Make the shaft that takes the drive from a servo's clutch to its first gear wheel. Depths run back from the case's front face.

Two 10 × 22 × 6 mm bearings begin at 0 and 8.2 mm, with a spacer between their inner rings. The shaft enters from the front through their 22 mm bore, with the rear bearing already on it. Its wheel has 72 teeth, module 0.8, 20° pressure angle, lies 36 mm away and has its face from 16.5 to 21.5 mm. The wheel sits in the other half of the case, so the mesh needs extra backlash. At 22.6 mm begins a 16 mm Oldham disc with a slot 4 mm wide and 2.3 mm deep across its face, the slot's edges chamfered 0.3 mm.

It passes 0.36 N m both ways at up to 213 rpm. The front end shows in the bearing. Yearly number: 300.

A centre distance of 36 mm with a 72-tooth wheel leaves 18 teeth, too small a pinion to bore out for a 10 mm shaft. Pinion, journal and coupling end are therefore one piece of 42CrMo4, turned from bar at 30 HRC, hobbed, tooth-hardened and ground on the journal.

The 10.01 mm journal presses into both inner rings and ends at a shoulder behind the rear one. Past it the body is 12 mm, just under the 12.4 mm tooth root, so the hob runs out freely. The 16 mm tips pass the bearing bore.

The teeth are 7 mm wide and overlap the wheel on both sides. They are thinned 0.08 mm for the joint between the halves. The load is only 50 N.

A milled tenon, 4 mm wide, enters the disc's slot by 2.0 mm and leaves 0.3 mm free at its end. Its root has a 0.5 mm radius.

CAD program (CadQuery, mm):

```python
"""Pinion shaft."""

import math
import cadquery as cq

MODULE = 0.8
PINION_TEETH = 18
SPLIT_BACKLASH = 0.08  # on each gear; the first pass has one gear in each half of the housing


def polar(radius, angle):
    return radius * math.cos(math.radians(angle)), radius * math.sin(math.radians(angle))


MAIN_BEARING = (10, 22, 6, 13.2, 18.4)
TIGHT = 0.01
INPUT_CIRCLIP_Y, INPUT_SPACER_L = MAIN_BEARING[2], 2.2
INPUT_BEARINGS_Y = (0, INPUT_CIRCLIP_Y + INPUT_SPACER_L)
SHAFT_D = 10
FIRST_PINION_Y, FIRST_PINION_FACE, INPUT_BODY_D, INPUT_TIP_Y = 15, 7, 12, 0.3
CENTRE_HOLE_D, CENTRE_HOLE_DEEP = 2, 4
FIRST_PINION_END = FIRST_PINION_Y + FIRST_PINION_FACE
TENON_W = 4
TENON_H = 2.3
TENON_ROOT_R = 0.5
TENON_Y = FIRST_PINION_END + 0.3


def broken(profile):
    """The (diameter, z) corners of a turned profile; a third number chamfers its corner."""
    points = []
    for k, (d, z, *edge) in enumerate(profile):
        if not edge:
            points.append((d, z))
            continue
        for other in (profile[k - 1], profile[(k + 1) % len(profile)]):
            share = edge[0] / math.hypot((other[0] - d) / 2, other[1] - z)
            points.append((d + share * (other[0] - d), z + share * (other[1] - z)))
    return points


def tip_d(module, teeth):
    return module * (teeth + 2)


def tooth_gaps(module, teeth, backlash, z, face):
    """What the hob takes out of a blank: 20 degree involute gaps, with a tooth on +x."""
    base, root = module * teeth / 2 * math.cos(math.radians(20)), module * (teeth / 2 - 1.25)

    def involute(r):
        a = math.acos(min(base / r, 1))
        return math.tan(a) - a

    def half(r):
        return math.degrees((math.pi * module / 2 + backlash) / (module * teeth) + involute(r) - involute(module * teeth / 2))

    out = tip_d(module, teeth) / 2 + 0.02
    middle = (2 * base + out) / 3
    gap = (
        cq.Workplane("XY")
        .moveTo(*polar(root, half(root)))
        .lineTo(*polar(base, half(base)))
        .threePointArc(polar(middle, half(middle)), polar(out, half(out)))
        .lineTo(out + 0.3, 0)
        .lineTo(*polar(out, -half(out)))
        .threePointArc(polar(middle, -half(middle)), polar(base, -half(base)))
        .lineTo(*polar(root, -half(root)))
        .close()
        .extrude(face)
        .translate((0, 0, z))
        .val()
    )
    return cq.Workplane("XY").polarArray(0, 180 / teeth, 360, teeth).eachpoint(lambda loc: gap.moved(loc))


PINION_D = tip_d(MODULE, PINION_TEETH)
INPUT_JOURNAL_D, INPUT_SHOULDER_Y, INPUT_END_Y = SHAFT_D + TIGHT, INPUT_BEARINGS_Y[1] + MAIN_BEARING[2], TENON_Y + TENON_H
PINION_SHAFT = [(0, INPUT_TIP_Y), (INPUT_JOURNAL_D, INPUT_TIP_Y, 0.3), (INPUT_JOURNAL_D, INPUT_SHOULDER_Y), (INPUT_BODY_D, INPUT_SHOULDER_Y, 0.2), (INPUT_BODY_D, FIRST_PINION_Y),
                (PINION_D, FIRST_PINION_Y, 0.3), (PINION_D, FIRST_PINION_END, 0.3), (INPUT_BODY_D, FIRST_PINION_END), (INPUT_BODY_D, INPUT_END_Y, 0.3), (0, INPUT_END_Y)]

shaft = (
    cq.Workplane("XZ")
    .polyline([(d / 2, z) for d, z in broken(PINION_SHAFT)])
    .close()
    .revolve(360, (0, 0), (0, 1))
)
shaft = shaft.cut(tooth_gaps(MODULE, PINION_TEETH, SPLIT_BACKLASH, FIRST_PINION_Y, FIRST_PINION_FACE))

centre_hole = cq.Workplane("XY", origin=(0, 0, INPUT_TIP_Y)).circle(CENTRE_HOLE_D / 2).extrude(CENTRE_HOLE_DEEP)
shaft = shaft.cut(centre_hole)

# leaves the tenon for the Oldham disc
tenon_sides = (
    cq.Workplane("XY", origin=(0, 0, TENON_Y))
    .rarray(TENON_W + INPUT_BODY_D, 1, 2, 1)
    .box(INPUT_BODY_D, 2 * INPUT_BODY_D, 2 * TENON_H, centered=(True, True, False))
    .edges("|Y")
    .fillet(TENON_ROOT_R)
)
result = shaft.cut(tenon_sides)
```
